This link joins a robot's shoulder and elbow, parallel axes 340 mm apart, in joints split at the plane y = 0 with 0.5 mm free each side; it carries 217 N m at peak and a 6 mm cable inside, among splashes, and 100 are made a year. At the shoulder, on +y, it meets a gear output at y = 53.5 (40 mm spigot, ten M5 on a 77 mm circle, 4 mm dowel at radius 27) and a 130 mm seal, 6 mm wide, at the split; at the elbow, on -y, it carries a 78 mm motor cartridge flanged at the split (six M5 on 104 mm, 4 mm dowel at radius 52). Rings close both outer ends at 63 mm from the split, on 136 mm pilots 3 mm deep with three M3 at radius 53; in the other half of each joint turns a 150 mm drum whose tube, 114 mm at the shoulder (±90°) and 82 mm at the elbow (±105°, cast root radius 8), lies in this link's plane.

Two half drums face opposite ways on one tube, hollow throughout for the cable. I sand cast it in A356 with a core that is carried through the open drums. The tube is 112 mm with a 3.5 mm wall; 217 N m puts 217,000 / 31,400 = 7 MPa in it. The half drums, cut open beside the saddles, are stressed more and need a load test.

Opposite each half drum, a saddle of radius 76.5 clears the neighbour's drum by 1.5 mm. With sharp tips the tubes would come closer than that beyond 83° at the shoulder and 99° at the elbow, and touch at about 85° and 100°, so the tips get small flats. The elbow's are also rounded to R8, to pass the neighbour's cast root.

Saddles, seats and pilots are milled, with 1 to 2 mm of stock on the cast faces, least at the inner edge of the seal's seat. The shoulder's web is 6.5 mm under the screws, with a window for the cable. The elbow's is 7 mm, spot-faced to 6.

CAD program (FreeCAD, mm):

```python
"""Upper arm."""

import math
import FreeCAD as App
import Part
from FreeCAD import Vector

UPPER_L = 340  # J2 to J3
J2_SWING = 90
J3_SWING = 105
TURRET_D = 114
UPPER_D = 112
NECK_D = 82
UPPER_BLEND = 6
NECK_BLEND = 8
TUBE_WALL = 3.5
STOCK = 2  # on machined faces of castings; some have less, down to 1
SEAM = 1  # between two half drums
WEB_T, CLAMP_T = 7, 6  # a module's mounting web as cast, and under the screw heads
BREAK = 0.4  # lead-in chamfer
DOWEL_D = 4
CLEARANCE = {2: 2.4, 2.5: 2.9, 3: 3.4, 4: 4.5, 5: 5.5}
SPOT_D = {3: 6.5, 4: 8, 5: 10}


class Large:
    """J1, J2 and J3: size 25 gear, motor 70 x 18."""
    gear_h = 34
    spline_pcd, count = 77, 12
    flange_d, flange_t, can_d = 115, 9, 78
    mount_pcd, mount_count, mount_thread = 104, 6, 5
    output_d, output_t, spigot_d, dowel_r = 90, 11, 40, 27
    harness_d = 6
    z_face = gear_h + output_t


class BigDrum:
    """Shoulder and elbow. z runs from the split toward a half's cap, x toward its tube."""
    module = Large
    d, half, gap = 150, 63, 1.5
    wall, pilot_d, pilot_h, seal = 4, 136, 3, (115, 130, 6)
    lug_r, lug_angles, window, link_clamp = 53, (60, 180, 300), (46.5, 61, 22), 6.5


RING_LUG_W = 8
RING_LUG_H = 7


class Half:
    """A half drum on its link's tube; its saddle clears the other link's tube over the joint's swing. Saddle and drum are both milled, as one runs over the other."""

    def __init__(self, drum, plane, drives, blend, other_d, swing, tip_r=0):
        self.drum = drum
        self.plane = plane
        self.drives = drives  # it holds the motor; the other half is bolted to the output
        self.blend = blend
        self.other_d = other_d
        self.swing = swing
        self.tip_r = tip_r  # milled between the saddle's arc and its flats, to clear the other link's cast blend


def half_plane(z, toward, side):
    x_dir, z_dir = Vector(0, 0, toward), Vector(0, side, 0)
    return App.Placement(Vector(0, 0, z), App.Rotation(x_dir, z_dir.cross(x_dir), z_dir, "ZXY"))


NEAR, FAR = -1, 1
SHOULDER_HALF = Half(BigDrum, half_plane(0, 1, FAR), False, UPPER_BLEND, TURRET_D, J2_SWING)
ELBOW_HALF = Half(BigDrum, half_plane(UPPER_L, -1, NEAR), True, UPPER_BLEND, NECK_D, J3_SWING, tip_r=NECK_BLEND)


def polar(r, angle):
    return r * math.cos(math.radians(angle)), r * math.sin(math.radians(angle))


def circle(pcd, count, start=None):
    """Places on a bolt circle, half a pitch off the x axis unless told otherwise."""
    return [polar(pcd / 2, (180 / count if start is None else start) + 360 * k / count) for k in range(count)]


def turned(profile, on):
    """Revolves a closed profile of (diameter, z) about the plane's z axis."""
    points = [Vector(d / 2, 0, z) for d, z in profile]
    section = Part.Face(Part.makePolygon(points + points[:1]))
    return section.revolve(Vector(0, 0, 0), Vector(0, 0, 1), 360).transformed(on.toMatrix())


def disc(d, z0, z1, on, at=(0, 0)):
    return Part.makeCylinder(d / 2, z1 - z0, Vector(at[0], at[1], z0)).transformed(on.toMatrix())


def arm(r0, r1, angle, w, z0, z1, on):
    """A radial lug with round ends, from r0 to r1."""
    box = Part.makeBox(r1 - r0, w, z1 - z0, Vector(r0, -w / 2, z0))
    ends = [Part.makeCylinder(w / 2, z1 - z0, Vector(r, 0, z0)) for r in (r0, r1)]
    lug = box.multiFuse(ends).removeSplitter()
    turn = App.Placement(Vector(0, 0, 0), App.Rotation(Vector(0, 0, 1), angle))
    return lug.transformed((on * turn).toMatrix())


def drill(part, on, spots, d, z0, z1):
    """A pattern of like holes between two heights of a half drum."""
    return part.cut([disc(d, z0, z1, on, spot) for spot in spots])


def mount_spots(j):
    return circle(j.mount_pcd, j.mount_count)


def link_spots(j):
    # one between every two spline screws, except in line with the harness
    return [(x, y) for x, y in circle(j.spline_pcd, j.count, 0) if abs(y) > j.harness_d]


def saddle(h, z0, z1, grow=0):
    """The saddle's arc about the joint's axis, with a flat at each tip where the other tube stops short of it."""
    r = h.drum.d / 2 + h.drum.gap + grow
    flat = h.other_d / 2 + h.drum.gap + grow
    tip_r = 0 if grow else h.tip_r
    along = Vector(*polar(1, 180 - h.swing), 0)
    out = Vector(along.y, -along.x, 0)

    # centre of the tip's rounding, and where it meets the arc and the flat
    centre = out * (flat + tip_r) + along * math.sqrt((r + tip_r) ** 2 - (flat + tip_r) ** 2)
    toward = centre * (1 / (r + tip_r))
    start = toward * r
    end = centre - out * tip_r
    far = end + along * ((r - end.y) / along.y)

    def other(p):
        return Vector(p.x, -p.y, p.z)

    edges = [Part.Arc(other(start), Vector(r, 0, 0), start).toShape()]
    if tip_r:
        middle = centre - (out + toward).normalize() * tip_r
        edges.append(Part.Arc(start, middle, end).toShape())
    edges += Part.makePolygon([end, far, Vector(-r, far.y, 0), Vector(-r, -far.y, 0), other(far), other(end)]).Edges
    if tip_r:
        edges.append(Part.Arc(other(end), other(middle), other(start)).toShape())
    face = Part.Face(Part.Wire(edges))
    face.translate(Vector(0, 0, z0))
    return face.extrude(Vector(0, 0, z1 - z0)).transformed(h.plane.toMatrix())


def whole_drum(h):
    """Both halves, so that the blend runs right round the tube."""
    away = App.Placement(Vector(0, 0, 0), App.Rotation(Vector(0, 0, 1), 180))
    return disc(h.drum.d, -h.drum.half, h.drum.half, h.plane * away)


def blend(part, near, reach, radius):
    """Rounds the curve where two tubes meet."""
    curves = [e for e in part.Edges if not isinstance(e.Curve, (Part.Line, Part.Circle)) and (e.CenterOfMass - near).Length < reach]
    return part.makeFillet(radius, curves)


def lug_floor(d):
    return d.half - d.pilot_h


def output_web(d):
    """Inner and outer face of the web that is bolted to a module's output; the outer one as cast."""
    inner = d.module.flange_t - SEAM / 2 + d.module.z_face
    return inner, inner + WEB_T + 1


def opening_z(h):
    """Where the drum's wall opens into the tube."""
    return SEAM / 2 + (WEB_T if h.drives else h.drum.seal[2] + 6.5)


def half_room(h):
    """The cored room of a half drum."""
    d, j = h.drum, h.drum.module
    bore, bead, floor = d.d - 2 * d.wall, d.pilot_d - 3, lug_floor(d)
    if h.drives:
        hub, web = j.can_d - 2 * STOCK, opening_z(h)
        wall = [(hub, -STOCK - 1), (hub, web), (bore, web), (bore, floor - 7), (bead, floor - 3)]
    else:
        (inner, outer), hub, shoulder = output_web(d), j.spigot_d - 2 * STOCK, j.flange_d + 5
        seat, mouth = SEAM / 2 + d.seal[2] - STOCK, opening_z(h)
        wall = [(d.seal[1] - 3, -STOCK - 1), (d.seal[1] - 3, seat), (shoulder, seat + 1), (shoulder, mouth - 3), (bore, mouth),
                (bore, inner + 1 - 2.5), (bore - 2 * 2.5, inner + 1),
                (j.output_d + 6, inner + 1), (j.output_d + 1, inner - 1.5), (hub, inner - 1.5), (hub, outer), (bead, outer)]
    room = turned([(0, -STOCK - 1), *wall, (bead, d.half + STOCK + 3), (0, d.half + STOCK + 3)], h.plane)
    if h.drives:
        for angle in d.lug_angles:
            room = room.cut(arm(d.lug_r, d.d / 2, angle, RING_LUG_W, floor - RING_LUG_H, floor + 1.5, h.plane))
    else:
        near, far, wide = d.window
        window = Part.makeBox(far - near, wide, outer - inner + 4, Vector(near, -wide / 2, inner - 3))
        window = window.makeFillet(5, [e for e in window.Edges if e.BoundBox.ZLength > 1])
        room = room.fuse(window.transformed(h.plane.toMatrix()))
    return room.removeSplitter()


def open_into(room, h):
    """Ends a tube's bore at the saddle's wall on one side, and in the half drum on the other."""
    d = h.drum
    room = room.cut(saddle(h, -d.half, SEAM / 2 + d.wall, d.wall))
    room = room.cut(disc(d.d, 0, opening_z(h), h.plane))
    room = room.cut(disc(d.d - 2 * d.wall - 1, 0, d.half, h.plane))
    return room.fuse(half_room(h)).removeSplitter()


def drill_half(part, h):
    d, j = h.drum, h.drum.module
    floor = lug_floor(d)
    lugs = [polar(d.lug_r, a) for a in d.lug_angles]
    if h.drives:
        web = SEAM / 2
        # mount screws with their seats, mount dowel, ring screws
        part = drill(part, h.plane, mount_spots(j), SPOT_D[j.mount_thread], web + CLAMP_T, web + WEB_T)
        part = drill(part, h.plane, mount_spots(j), CLEARANCE[j.mount_thread], web, web + CLAMP_T)
        part = drill(part, h.plane, [(j.mount_pcd / 2, 0)], DOWEL_D, web, web + WEB_T)
        return drill(part, h.plane, lugs, 3, floor - RING_LUG_H, floor)
    inner, outer = output_web(d)
    # ring screws, link dowel, link screws
    part = drill(part, h.plane, lugs, 3, inner - 1.5, floor)
    part = drill(part, h.plane, [(j.dowel_r, 0)], DOWEL_D, inner, outer)
    return drill(part, h.plane, link_spots(j), CLEARANCE[j.mount_thread], floor - d.link_clamp, floor)


def machine_half(part, h):
    d, j = h.drum, h.drum.module
    part = part.cut(saddle(h, -d.half - 1, SEAM / 2))
    floor = lug_floor(d)
    part = part.cut(turned([(0, floor), (d.pilot_d, floor), (d.pilot_d, d.half - BREAK), (d.pilot_d + 2 * BREAK, d.half), (0, d.half)], h.plane))
    if h.drives:
        part = part.cut(turned([(0, SEAM / 2), (j.can_d + 1.2, SEAM / 2), (j.can_d, SEAM / 2 + 0.6), (j.can_d, opening_z(h) + 1), (0, opening_z(h) + 1)], h.plane))
    else:
        inner, outer = output_web(d)
        seat = SEAM / 2 + d.seal[2]
        part = part.cut(turned([(0, SEAM / 2), (d.seal[1] + 1.2, SEAM / 2), (d.seal[1], SEAM / 2 + 0.6), (d.seal[1], seat), (0, seat)], h.plane))
        part = part.cut(turned([(0, inner - 2), (j.output_d + 6, inner - 2), (j.output_d + 6, inner), (j.spigot_d + 1.2, inner), (j.spigot_d, inner + 0.6), (j.spigot_d, outer + 1), (0, outer + 1)], h.plane))
    return drill_half(part.removeSplitter(), h).removeSplitter()


def upper_arm_skin():
    skin = Part.makeCylinder(UPPER_D / 2, UPPER_L)
    for h in (SHOULDER_HALF, ELBOW_HALF):
        skin = skin.fuse(whole_drum(h)).removeSplitter()
        skin = blend(skin, h.plane.Base, BigDrum.d, h.blend)
    return skin


def upper_arm_room():
    room = Part.makeCylinder(UPPER_D / 2 - TUBE_WALL, UPPER_L)
    room = open_into(room, SHOULDER_HALF)
    return open_into(room, ELBOW_HALF)


link = upper_arm_skin().cut(upper_arm_room())
link = machine_half(link, SHOULDER_HALF)
link = machine_half(link, ELBOW_HALF)

result = link
Part.show(result)
```
